Where a mower's frame arm meets the upright sleeve of a front caster, the joint takes every kerb. A stiffener is wanted on top of it.

- Datum: the point where the arm's and the sleeve's axes cross.
- Sleeve: steel, 70 mm diameter, upright, top edge 76 mm above the datum. A cap sits on that edge and must stay free.
- Arm: steel tube of 42.4 mm, rising away from the sleeve at 22.8°, straight for 200 mm measured level.
- Another stiffener under the arm has its middle 33 mm below the datum at the sleeve.
- Load: a kerb blow bends the joint with 340 Nm in the arm's upright plane, in either direction.
- The frame is welded and coated as a whole.
- Each mower has two such joints, so 400 a year.

A flat plate in the arm's upright plane carries this moment as plain push and pull, so nothing needs bending. It is laser-cut from 4 mm S235 and welded along the tube's crown and up the sleeve.

At the sleeve it stands 30 mm high, from the tube's top to 68 mm above the datum. That leaves 8 mm below the sleeve's edge for the weld and the cap.

If the two stiffeners took all of the moment, their middles would be 86 mm apart at the sleeve. The force is 340 / 0.086 = 3.95 kN, and on 30 × 4 mm that is 33 MPa. The tube's own share makes it less.

The plate runs back to 146 mm from the sleeve's axis, well inside the straight length, and tapers to 4 mm there. The taper lets the stiffness fade out along the tube, and the blunt end gives the weld something to hold.

The part in build123d (millimetres):

```python
"""Upper gusset."""

import math
from build123d import *

SWIVEL_X = 1154
SWIVEL_Y = 452
SLEEVE_D = 70
RAIL_D = 42.4
LOW_Y, LOW_Z, RAIL_Y, RAIL_Z = 230, 303, 340, 474
RAIL = [(-270, -LOW_Y, LOW_Z), (262, -LOW_Y, LOW_Z), (345, -RAIL_Y, RAIL_Z), (955, -RAIL_Y, RAIL_Z), (SWIVEL_X, -SWIVEL_Y, 378)]
BRACKET_T = 4


def outline(plane, points):
    """A face through corners (u, v), or (u, v, radius) where the corner is round."""
    corners, edges, runs = [Vector(p[0], p[1]) for p in points], [], []
    for k, corner in enumerate(corners):
        a, b = (corners[k - 1] - corner).normalized(), (corners[(k + 1) % len(corners)] - corner).normalized()
        r, half = points[k][2] if len(points[k]) > 2 else 0, math.radians(a.get_angle(b)) / 2
        runs.append([corner + a * (r / math.tan(half)), corner + (a + b).normalized() * (r / math.sin(half) - r), corner + b * (r / math.tan(half))] if r else [corner])
    for run, following in zip(runs, runs[1:] + runs[:1]):
        edges += [Edge.make_three_point_arc(*run)] if len(run) > 1 else []
        edges += [Edge.make_line(run[-1], following[0])] if (run[-1] - following[0]).length > 1e-6 else []
    return Face(Wire(edges)).moved(Location(plane))


def prism(plane, points, start, end):
    return Solid.extrude(outline(plane.offset(start), points), plane.z_dir * (end - start))


ARM_WAY = (Vector(RAIL[4]) - Vector(RAIL[3])).normalized()
ARM_FALL = -ARM_WAY.Z / math.hypot(ARM_WAY.X, ARM_WAY.Y)


def on_arm(u, side):
    return u, u * ARM_FALL + side * RAIL_D / 2 * math.hypot(1, ARM_FALL)


with BuildPart() as gusset:
    add(prism(Plane.XZ, [on_arm(SLEEVE_D / 2, 1), on_arm(146, 1), (146, on_arm(146, 1)[1] + 4), (SLEEVE_D / 2, 68)], -BRACKET_T / 2, BRACKET_T / 2))

result = gusset.part
```
